At the end of a micrometer's thimble, this piece clamps the thimble to the spindle and carries the slipping drive that limits the measuring force. Datum: the thimble's end face, with lengths positive away from the spindle.

1. Through a 4.2 mm hole in the thimble it enters the spindle's M4 thread, which starts at -3.0 mm and is 6.5 mm deep. Tightening: 0.4 N m with a 1.6 mm pin spanner.
2. A knob with a 6.5 mm bore turns on it, starting at 3.0 mm.
3. A spring-loaded ring, 6.3 mm across, has six face teeth 0.35 mm high, with one steep and one 30 degree flank. They act outside 4.8 mm diameter. Their crests sit at 6.75 mm when engaged.
4. A shoulder screw, M2.5 with a 3.4 mm pin, seats at 6.2 mm and has 3.8 mm of thread. It holds knob and spring.
5. The teeth slip at 8 N mm, several times per measurement, for years.
6. Quantity: 4,000 a year.

Teeth that click at every measurement want a hard skin, while the threads want to stay tough. Case-hardening steel 16MnCr5 gives both, with the threads left soft. The piece is turned, its teeth are milled, and after hardening it is ground and chromed.

A collar 8.6 mm across and 2.9 mm long clamps the thimble and ends 0.1 mm short of the knob. It holds the spanner hole. The M4 screw is 8 mm long, so 5 mm of it engages in the spindle.

The knob runs on a 6.44 mm hub that ends at 7.1 mm in the six teeth. Each tooth space is parallel, with a 1.45 mm floor, so a straight pass of a cutter makes it. The 30 degree flank lets the ring slip on closing; the steep one drives on opening.

A recess 4.8 mm across and 0.9 mm deep gives the shoulder screw its seat below the tooth floors.

The part in FreeCAD (millimetres):

```python
"""Ratchet stem."""

from math import radians, tan
import FreeCAD as App
import Part
from FreeCAD import Vector

PLAY = 0.03
SPANNER_D = 1.6
SPANNER_SINK = 1.9
SPANNER_DEEP = 1.8
SPANNER_TURN = -21
NECK_D = 8.6
NECK_L = 2.9
STEM_D = 4
STEM_PITCH = 0.7
STEM_L = 8
STEM_RELIEF = 1.6
HUB_D, HUB_TO, RECESS_D, RECESS_DEEP = 6.5, 7.1, 4.8, 0.9
TEETH = 6
TOOTH_H = 0.35
TOOTH_GAP = 1.45
RAMP = 30
CUP_D = 7.5
SMALL_D = 2.5
SMALL_PITCH = 0.45
SMALL_TAP = 4.5


def tooth_space():
    """The space before one face tooth, under z = 0: a steep flank on the x axis, a floor and a ramp."""
    ramp_top = TOOTH_GAP + TOOTH_H / tan(radians(RAMP))
    points = [(0, 0), (-ramp_top, 0), (-TOOTH_GAP, -TOOTH_H), (0, -TOOTH_H), (0, 0)]
    outline = Part.makePolygon([Vector(0, y, z) for y, z in points])
    return Part.Face(outline).extrude(Vector(CUP_D, 0, 0))


screw, root, hub = STEM_D / 2, STEM_D / 2 - 0.65 * STEM_PITCH, HUB_D / 2 - PLAY
space = tooth_space().translated(Vector(0, 0, HUB_TO))
profile = [
    (0, -STEM_L), (root, -STEM_L), (screw, screw - root - STEM_L), (screw, -STEM_RELIEF), (root, -STEM_RELIEF), (root, 0), (NECK_D / 2, 0),
    (NECK_D / 2, NECK_L - 0.15), (NECK_D / 2 - 0.15, NECK_L), (hub, NECK_L), (hub, HUB_TO), (0, HUB_TO), (0, -STEM_L),
]
stem = Part.Face(Part.makePolygon([Vector(x, 0, z) for x, z in profile]))
stem = stem.revolve(Vector(0, 0, 0), Vector(0, 0, 1), 360)

hub_top = Vector(0, 0, HUB_TO)
down = Vector(0, 0, -1)
stem = stem.cut(Part.makeCylinder(RECESS_D / 2, RECESS_DEEP, hub_top, down))
stem = stem.cut(Part.makeCylinder(SMALL_D / 2, RECESS_DEEP + SMALL_TAP, hub_top, down))
stem = stem.cut(Part.makeCylinder((SMALL_D - SMALL_PITCH) / 2, RECESS_DEEP + SMALL_TAP + 2 * SMALL_PITCH, hub_top, down))
for i in range(TEETH):
    stem = stem.cut(space.rotated(Vector(0, 0, 0), Vector(0, 0, 1), i * 360 / TEETH))

mouth = Vector(NECK_D / 2, 0, NECK_L / 2)
inward = Vector(-1, 0, 0)
spanner = Part.makeCylinder(SPANNER_D / 2, SPANNER_DEEP, mouth, inward)
spanner = spanner.fuse(Part.makeCone(SPANNER_SINK / 2, 0, SPANNER_SINK / 2, mouth, inward))
stem = stem.cut(spanner.rotated(Vector(0, 0, 0), Vector(0, 0, 1), SPANNER_TURN))

result = stem.removeSplitter()
Part.show(result)
```
